Four long screws pass right through a camera head's arm, a thin rectangular tube, to hold an upright on top of it. This part goes inside the arm, where they pass.

- The tube is 21.4 mm high and 34.1 mm wide inside, with 2 mm walls. Its height varies a little from lot to lot.
- The 6-32 screws stand 13.8 mm apart along the arm and 26 mm across. Tightening them must not crush the tube.
- The upright covers 25.4 mm of the arm's length, centred on the screws.
- A servo lead with a plug of 7.9 × 2.7 mm comes down in the middle of the four screws, through a 12 mm bush that stands 1.6 mm into the tube. It then turns along the arm toward the pan axis.
- The part is slid in from the arm's outer end, beyond the screws.
- Dry use; 500 a year.

The screws' pull has to go from wall to wall through metal, while the middle stays open for the lead. A U-shaped block does both. It is milled and drilled from 6061-T6 flat bar, 21.2 mm along the arm and 33.9 mm across.

Its height of 21.3 mm leaves 0.1 mm to slide in, and the walls close that gap as the screws tighten. Each batch is faced to suit its lot of tube, because a larger gap would let the walls bend further.

The two legs are 7.25 mm wide and hold two 3.7 mm screw holes each. Between them the way is 19.4 mm wide, ample for bush and plug, and open toward the pan axis. A 2.5 mm web joins the legs at the closed end. The way has 5.5 mm radii at the web and 1.5 mm at its mouth, where the lead leaves. Chamfers of 0.4 mm top and bottom help it into the tube.

The part in FreeCAD (millimetres):

```python
"""Arm filler."""

import FreeCAD as App
import Part
from FreeCAD import Vector

IN = 25.4
LEAD_IN = 0.4
PLAY = 0.2  # of the block across the tube; half of it in height, where each batch is faced to suit its lot of tube
CLEAR_D = 3.7
WALL = 2.0  # of all tubes
TUBE_W = 1.5 * IN
TUBE_H = IN
PLUG_W = TUBE_W - 2 * WALL - PLAY
PLUG_R = 1.5
CORNER_SCREW_X = 6.9
CORNER_SCREW_Y = 13
BLOCK_W = TUBE_H - 2 * WALL - PLAY
FILLER_H = TUBE_H - 2 * WALL - PLAY / 2  # keeps the corner screws from crushing the arm
FILLER_WAY, FILLER_WEB, FILLER_R = 19.4, 2.5, 5.5
CORNER_HOLES = [(x * CORNER_SCREW_X, y * CORNER_SCREW_Y) for x, y in ((1, 1), (-1, 1), (-1, -1), (1, -1))]


def upright_edges(shape):
    return [e for e in shape.Edges if abs(e.CenterOfMass.z - FILLER_H / 2) < 0.01]


def rounded_block(width, length, radius, x_min):
    block = Part.makeBox(width, length, FILLER_H, Vector(x_min, -length / 2, 0))
    return block.makeFillet(radius, upright_edges(block))


def filler_block():
    """Open toward the pan axis, for the tilt lead."""
    block = rounded_block(BLOCK_W, PLUG_W, PLUG_R, -BLOCK_W / 2)
    way = rounded_block(2 * BLOCK_W, FILLER_WAY, FILLER_R, BLOCK_W / 2 - FILLER_WEB - 2 * BLOCK_W)
    block = block.cut(way).removeSplitter()
    mouth = [
        e for e in upright_edges(block)
        if abs(e.CenterOfMass.x + BLOCK_W / 2) < 0.01 and abs(e.CenterOfMass.y) < CORNER_SCREW_Y
    ]
    return block.makeFillet(PLUG_R, mouth)


filler = filler_block()
rims = [e for e in filler.Edges if abs(e.CenterOfMass.z - FILLER_H / 2) > FILLER_H / 2 - 0.01]
filler = filler.makeChamfer(LEAD_IN, rims)
for x, y in CORNER_HOLES:
    filler = filler.cut(Part.makeCylinder(CLEAR_D / 2, FILLER_H + 2, Vector(x, y, -1)))

result = filler
Part.show(result)
```
